The left half of a robot tower's housing covers the controller and the deck's motor. Origin: deck axis at bench level, y to the rear, in mm.

- Height: between the deck at z 44 and a light band at z 776.
- Aluminium column: back face at y 150, M4 threads at x −14, z 95, 305, 515 and 725.
- The right half meets it at x 0 behind. In front it ends at a trim strip, x −41.5, whose fin lies behind the edge at y 78.6.
- Inside: motor to x −82 and y 145, up to z 114; wires at x −74; head plate to x −89.4 at z 772.
- A brake button at x −51.6, z 372, just inside the back, must be reached with a finger.
- The robot draws up to 115 W; warm air must get out.
- 4 to 40 °C, wiped with 70% ethanol.
- Within a 450 mm circle.
- 200 a year; tooling paid off in two years.

At 200 a year the mould decides the process. A steel one, assumed at 15,000 euros, would add 15,000 / 400 = 38 euros to each cover, so I cast it in polyurethane in a soft mould and paint it. That asks for an open shape with an even wall, here 3 mm.

The side bows from x −89 at the foot to −99 at mid-height and back to −93 at the top, outside motor, wires and head plate.

Seventeen slots, 8 mm high and 40 mm apart, let air out over nearly the whole height. Each starts on the side at y 117 and runs round the rear corner. They are cut straight along x, the way the mould opens, so they need no loose cores.

Polyurethane grows more than the aluminium column: (100 − 23) × 10⁻⁶ × 36 K × 315 mm = 0.9 mm from the middle to the end screws. Upright screw slots of 7.5 mm allow 1.75 mm each way. A 14 mm hole in the back leads to the button.

The part in CadQuery (millimetres):

```python
"""Slotted cover."""

import cadquery as cq

HEIGHT = 800
FRONT = 72
SPINE_BACK = 150
SPINE_TOP = 772
SPINE_X = 40
STRIP_X = 41.5
SKIN = [(44.3, 89, 103), (227, 96, 69), (410, 99, 44), (593, 97.5, 27), (774.8, 93, 19)]  # height, left face, right flare
CORNER_Y = 89
VENTS, VENT_Z, VENT_PITCH, VENT_H = 17, 82, 40, 8
CONTROLLER = (-SPINE_X - 6, 120, 320)
RELEASE_Y = 52  # brake release button on the controller
CLEAR = 4.5


def skin(row, grow=0):
    """The tower's outline at one of its rows."""
    height, left, flare = row
    points = [
        (-SPINE_X, FRONT + 1),
        (SPINE_X, FRONT + 1),
        (SPINE_X + flare, FRONT + 1 + 0.08 * flare),
        (SPINE_X + 0.8 * flare, 128),
        (SPINE_X + 0.42 * flare, SPINE_BACK + 3),
        (-left, SPINE_BACK + 3),
        (-left, CORNER_Y),
    ]
    wire = cq.Wire.makePolygon([cq.Vector(x, y, height) for x, y in points], close=True)
    if grow:
        wire = wire.offset2D(grow, "intersection")[0]
    corners = sorted(wire.Vertices(), key=lambda v: v.Center().y)[2:]
    return wire.fillet2D(max(4 + grow, 1), corners)


def tower_shell():
    outside = cq.Workplane(obj=cq.Solid.makeLoft([skin(row) for row in SKIN]))
    inside = cq.Workplane(obj=cq.Solid.makeLoft([skin(row, -3) for row in SKIN]))
    spine = cq.Workplane(origin=(-STRIP_X - 0.2, 0, 0)).box(2 * STRIP_X + 0.4, 100, HEIGHT, centered=False)
    screw_slots = (
        cq.Workplane("XZ", origin=(0, SPINE_BACK + 3.8, 0))
        .pushPoints([(x, z) for x in (-14, 14) for z in range(95, SPINE_TOP, 210)])
        .slot2D(7.5, CLEAR, 90)  # take up shrinkage and warmth
        .extrude(5)
    )
    return outside.cut(inside).cut(spine).cut(screw_slots)


right_half = cq.Workplane(origin=(-0.2, 0, 0)).box(200.2, 200, HEIGHT, centered=False)

vents = (
    cq.Workplane("YZ", origin=(-62, 0, 0))
    .pushPoints([(147, VENT_Z + k * VENT_PITCH) for k in range(VENTS)])
    .slot2D(60, VENT_H)
    .extrude(-50)
)

# for a finger on the brake release
release = (
    cq.Workplane("XZ", origin=(CONTROLLER[0] - 5.6, CONTROLLER[1] + 27, CONTROLLER[2] + RELEASE_Y))
    .circle(14 / 2)
    .extrude(-10)
)

result = tower_shell().cut(right_half).cut(vents).cut(release)
```
